The outer-rotor motor of a spraying drone turns on this shaft. Heights are from the underside of the lower bearing.

- Two ball bearings, 8 mm bore and 6 mm wide, at 0 to 6 and 15 to 21 mm. Their inner rings push on by hand press and must come off again.
- Rotor cap: 8.00 mm bore from 21 to 28 mm, to be held for good.
- Propeller hub: sits on the cap at 28 mm and is centred by an 11.05 mm bore.
- A DIN 471 circlip for 8 mm shafts lies under the lower bearing.
- The cap lifts with up to 102 N, which must reach the lower bearing. Drive torque goes from cap to hub by screws and does not load the shaft.
- Up to 5,970 rpm, in wet air with farm chemicals. 1,600 a year.

The shaft's main job is to hold the cap down. A head 11 mm across and 2 mm high sits on the cap, so the lift presses on a shoulder and does not depend on the press fit. The same head centres the hub.

From the head, 102 N runs down to the circlip groove, 7.6 mm across and 0.9 mm wide, directly under the lower bearing. The core there sees 102 / 45 = 2.3 MPa, and the groove's 0.2 mm shoulder about 21 MPa.

The diameter changes just above the upper bearing. Below it the shaft is 8.00 mm, a push fit for both inner rings. Above it the seat is 8.03 mm, which grips the cap.

Stainless 303 stands the wet and turns easily. One chucking from bar keeps head, seats and groove true to each other, and the seats are then ground.

A wheel cannot grind a sharp corner. If the 8.03 mm seat ran right up to the head, the wheel would leave a small radius there, and one of 0.2 mm would hold the head up to 0.2 mm off the cap, whose bore has a sharp edge. So the seat ends in a relief groove under the head, 7.6 mm across, from 27.1 to 28 mm. The circlip groove's tool cuts it, its core sees the same 2.3 MPa, and 5.6 mm of full seat still grips the cap.

CAD program (CadQuery, mm):

```python
"""Motor shaft. Its head holds the bell against the thrust and centres the hub."""

import cadquery as cq

BELL_HIGH = 28
SHAFT_D = 8
BEARING_TOP = 21
SHAFT_HEAD, SHAFT_PRESS, SHAFT_END, GROOVE_D, GROOVE_W = (11, 2), 0.03, -2.2, 7.6, 0.9  # groove for DIN 471 8 x 0.8


def revolved(points):
    """A turned solid from its half section, as radius and height."""
    return cq.Workplane("XZ").polyline(points).close().revolve(360, (0, 0), (0, 1))


SEAT_R = (SHAFT_D + SHAFT_PRESS) / 2
SHAFT_OUTSIDE = [(SHAFT_D / 2 - 0.4, SHAFT_END), (SHAFT_D / 2, SHAFT_END + 0.4), (SHAFT_D / 2, BEARING_TOP), (SEAT_R, BEARING_TOP + 0.5), (SEAT_R, BELL_HIGH - GROOVE_W),
                 (GROOVE_D / 2, BELL_HIGH - GROOVE_W), (GROOVE_D / 2, BELL_HIGH),  # relief for the grinding wheel, so that the head sits flat on the cap
                 (SHAFT_HEAD[0] / 2, BELL_HIGH), (SHAFT_HEAD[0] / 2, BELL_HIGH + SHAFT_HEAD[1])]

shaft = revolved([(0, SHAFT_END), *SHAFT_OUTSIDE, (0, SHAFT_OUTSIDE[-1][1])])
shaft = shaft.cut(revolved([(GROOVE_D / 2, 0), (GROOVE_D / 2, -GROOVE_W), (SHAFT_D, -GROOVE_W), (SHAFT_D, 0)]))

result = shaft
```
